- The layer that meets the floor under each foot of a walking exoskeleton. The right foot mirrors the left.
- Datum: the left sole's middle line, 15.2 mm ahead of the ankle; x outward, y rearward.
- Sole above: heel arc R43 about y = 40, toe arc R65 about y = -162, joined by tangents. It is metal behind y = -142 and flexible ahead of it.
- A metal flange lies under the sole from x = 16 out past its edge, y = -62.8 to 40.2. It is 6 mm thick and must not touch the floor.
- Screw heads, 6.7 mm across, sit flush in the metal at (±28, 66) and (-42.5, 2). They must stay reachable.
- Load: 1,207 N on one foot, rolling off over the toe.
- Clean, dry indoor floors; it must grip.
- 80 a year.

Rubber grips and bends with the toe, and a flat sheet suits the flat sole. It is laser-cut, so the outline needs no die, and glued on across both the metal and the flexible toe.

- Thickness is 8 mm. The flange takes up 6 of it, which leaves 2 mm between flange and floor.
- A cut-out opens to the outer edge round the flange, with 0.5 mm of play inside and behind it and 1 mm in front.
- The outline stands 1 mm outside the sole.
- Three 7.5 mm holes let the screws be reached with the tread in place.
- Every cut goes straight through and both faces are alike. Turned over, the same piece fits the other foot, so one cutting file and one stock item serve both.

CAD program (CadQuery, mm):

```python
"""Tread. Turned over, it is the right one."""

import math
import cadquery as cq

SIDES = (-1, 1)  # the wearer's sides, as the sign of x; handed pieces are drawn for the left
LEG_Y = -12
SHANK = 390
KNEE_BEND = 4


def both(*points):
    return [(side * x, y) for x, y in points for side in SIDES]


HEEL_Y = 40
HEEL_R = 43
TOE_Y = -162
TOE_R = 65
TREAD_T = 8
TREAD_OUT = 1
ANKLE_Y = LEG_Y + SHANK * math.sin(math.radians(KNEE_BEND))
STIRRUP_W = 50
STIRRUP_FORE = 78
FLANGE_IN = 16
FLANGE_PLAY = 0.5
TREAD_HOLE = 7.5
HEEL_HOLES = both((28, HEEL_Y + 26)) + [(-42.5, 2)]


def polar(r, angle):
    return r * math.cos(math.radians(angle)), r * math.sin(math.radians(angle))


def sole_outline(inset=0):
    lean = math.degrees(math.asin((TOE_R - HEEL_R) / (HEEL_Y - TOE_Y)))
    (hx, hy), (tx, ty) = polar(HEEL_R - inset, lean), polar(TOE_R - inset, lean)
    return (
        cq.Workplane("XY")
        .moveTo(hx, HEEL_Y + hy)
        .threePointArc((0, HEEL_Y + HEEL_R - inset), (-hx, HEEL_Y + hy))
        .lineTo(-tx, TOE_Y + ty)
        .threePointArc((0, TOE_Y - TOE_R + inset), (tx, TOE_Y + ty))
        .close()
    )


def beside_stirrup(inner, root=1):
    """The cut-out round the flange of the stirrup, the metal bracket that joins foot and ankle, from x = inner outward."""
    fore, aft = ANKLE_Y - STIRRUP_FORE - root, ANKLE_Y + STIRRUP_W / 2 + FLANGE_PLAY
    return (
        cq.Workplane("XY")
        .box(80 - inner, aft - fore, TREAD_T, centered=False)
        .edges("|Z")
        .edges("<X and <Y")
        .fillet(root)
        .translate((inner, fore, 0))
    )


result = (
    sole_outline(-TREAD_OUT)
    .extrude(TREAD_T)
    .cut(beside_stirrup(FLANGE_IN - FLANGE_PLAY))
    .faces(">Z")
    .workplane(origin=(0, 0, 0))
    .pushPoints(HEEL_HOLES)
    .hole(TREAD_HOLE)
)
```
